- Front half of a tilting camera drum on a robot; it holds the camera and a microphone.
- Datum: middle of the tilt axis, which runs along x; the camera looks toward −y; mm.
- Camera: 32 square board, M2 holes 28 apart, on 9.5 spacers; the lens is 14 across, 18 long, and sees 120°. Window: glass, 15 x 1.5.
- Microphone: 6 across, 2.7 deep, at x −22.
- A flanged bearing at each end: 19 across, seat 4 long, flange outside from x ±33.
- The rear half meets it at y 0: M2.5 screws at (±18, z ±25.5) reaching 5 in, 3 mm dowels at z ±28.
- Room: side walls at x ±34.5, a wall 40.5 behind the axis.
- A post may hit it with 2 kN. Rain.
- 100 a year.

A drum split along its axis lets camera and leads go in before it closes. This half is milled from 6061-T6 and anodised; at 100 a year a casting tool doesn't pay.

The radius is 36 mm, which clears the rear wall by 4.5 mm at every tilt. A pocket 24.5 mm deep leaves 11.5 mm of metal at the front, where a post would strike, and that thickness also houses the optics. The lens stands in a 15 mm bore, and the window is sunk in from outside. Between them remains a lip 0.4 mm thick with a 13 mm aperture, wide enough for the 120° view.

The window's seat is 2.4 mm deep at the crest, because the barrel falls away by 0.8 mm toward the seat's top and bottom. In a seat 2 mm deep the flat glass would stand 0.3 mm proud there and a post could strike it; here it lies 0.1 mm below the barrel at those edges.

The microphone sits behind a 2 mm port, small enough to keep gravel out.

End walls are 4 mm, the length of the bearing seats. Each seat is half in this part, bored to 19.01 mm with both halves screwed together, so that closing the drum can't pinch a bearing. The dowels are pressed in here.

The model, in build123d:

```python
"""Drum front."""

from build123d import *

PITCH = {2: 0.4, 2.5: 0.45, 3: 0.5, 4: 0.7, 5: 0.8}
M2_DEPTH = 5.5
CAMERA_WINDOW_D = 15
WINDOW_PLAY = 0.2
APERTURE_D, LEAD_IN = 13, 0.4  # a 120 degree view needs an aperture of 9.8
LENS_BORE, LENS_BORE_DEPTH = 15, 8.7
CAMERA_PITCH = 28
DRUM_R = 36
DRUM_X = 33
DRUM_EDGE, SEAM = 0.5, 0.4
DRUM_END, DRUM_ROOM_Z, DRUM_ROOM_Y, DRUM_ROOM_R = 4, 22, 24.5, 5.5
DRUM_ROOM_X = DRUM_X - DRUM_END
DRUM_SCREW_X = 18
DRUM_SCREW_Z = 25.5
DRUM_TAP = 6.5
DOWEL_L = 8
DOWEL_Z = 28
DOWEL_SLIP = 3.03
DOWEL_PRESS = 2.98
LENS_WINDOW_Y = 33.6  # deep enough that the flat glass lies below the round barrel at the seat's top and bottom
MIC_X, MIC_PORT = -22, 2
MIC_D = 6
MIC_Y = 33
BEARING_D = 19
BEARING_SEAT = 19.01  # middle of H7, bored with the halves screwed together, so that they can't pinch the rings
DOWN = (Align.CENTER, Align.CENTER, Align.MAX)


def grid(width, length, x=0, y=0):
    return [(x + sx * width / 2, y + sy * length / 2) for sx in (-1, 1) for sy in (-1, 1)]


CAMERA_HOLES = grid(CAMERA_PITCH, CAMERA_PITCH)
DRUM_SCREWS = grid(2 * DRUM_SCREW_X, 2 * DRUM_SCREW_Z)


def facing(x, y, z, way):
    """A place whose z axis points along "+X", "-Y" and so on."""
    turn = {"+Z": (0, 0, 0), "-Z": (0, 180, 0), "+X": (0, 90, 0), "-X": (0, -90, 0), "+Y": (-90, 0, 0), "-Y": (90, 0, 0)}
    return Pos(x, y, z) * Rot(*turn[way])


def hole(d, depth):
    Cylinder(d / 2, depth, align=DOWN, mode=Mode.SUBTRACT)


def tapped(size, depth):
    """A blind thread, with two pitches of core hole under it."""
    hole(size, depth)
    hole(size - PITCH[size], depth + 2 * PITCH[size])


def lead_in(d):
    Cone(d / 2 - 0.5, d / 2 + LEAD_IN, LEAD_IN + 0.5, align=DOWN, mode=Mode.SUBTRACT)


def reamed(d, depth):
    """A blind reamed hole, with its lead-in and the drilled hole under it."""
    hole(d, depth)
    hole(round(d - 0.2, 1), depth + 0.7)
    lead_in(d)


def drum_half(side):
    """Half a barrel with its pocket and half bearing seats; side -1 is the front."""
    with BuildPart() as half:
        with BuildSketch(Plane.YZ):
            Circle(DRUM_R)
            Circle(BEARING_SEAT / 2, mode=Mode.SUBTRACT)
            with Locations((side * DRUM_R, 0)):
                Rectangle(2 * DRUM_R, 3 * DRUM_R, mode=Mode.INTERSECT)
        extrude(amount=DRUM_X, both=True)
        chamfer([e for e in half.edges().filter_by(GeomType.CIRCLE) if e.radius > BEARING_D], DRUM_EDGE)
        chamfer([e for e in half.edges().filter_by(Axis.X) if abs(e.center().Z) > DRUM_R - 1], SEAM)
        with BuildSketch(Plane.XZ):
            RectangleRounded(2 * DRUM_ROOM_X, 2 * DRUM_ROOM_Z, DRUM_ROOM_R)
        extrude(amount=-side * DRUM_ROOM_Y, mode=Mode.SUBTRACT)
        with Locations(*[facing(0, 0, s * DOWEL_Z, "+Y" if side < 0 else "-Y") for s in (1, -1)]):
            reamed(DOWEL_SLIP if side > 0 else DOWEL_PRESS, DOWEL_L / 2 + 0.5)
    return half.part


with BuildPart() as front:
    add(drum_half(-1))
    with Locations(facing(0, -DRUM_R, 0, "-Y")):
        hole(CAMERA_WINDOW_D + WINDOW_PLAY, DRUM_R - LENS_WINDOW_Y)
        hole(APERTURE_D, DRUM_R - DRUM_ROOM_Y)
        with Locations((MIC_X, 0)):
            hole(MIC_PORT, DRUM_R - DRUM_ROOM_Y)
    with Locations(facing(0, -DRUM_ROOM_Y, 0, "+Y")):
        hole(LENS_BORE, LENS_BORE_DEPTH)
        with Locations(*CAMERA_HOLES):
            tapped(2, M2_DEPTH)
        with Locations((MIC_X, 0)):
            hole(MIC_D + WINDOW_PLAY, MIC_Y - DRUM_ROOM_Y)
    with Locations(*[facing(x, 0, z, "+Y") for x, z in DRUM_SCREWS]):
        tapped(2.5, DRUM_TAP)

result = front.part
```
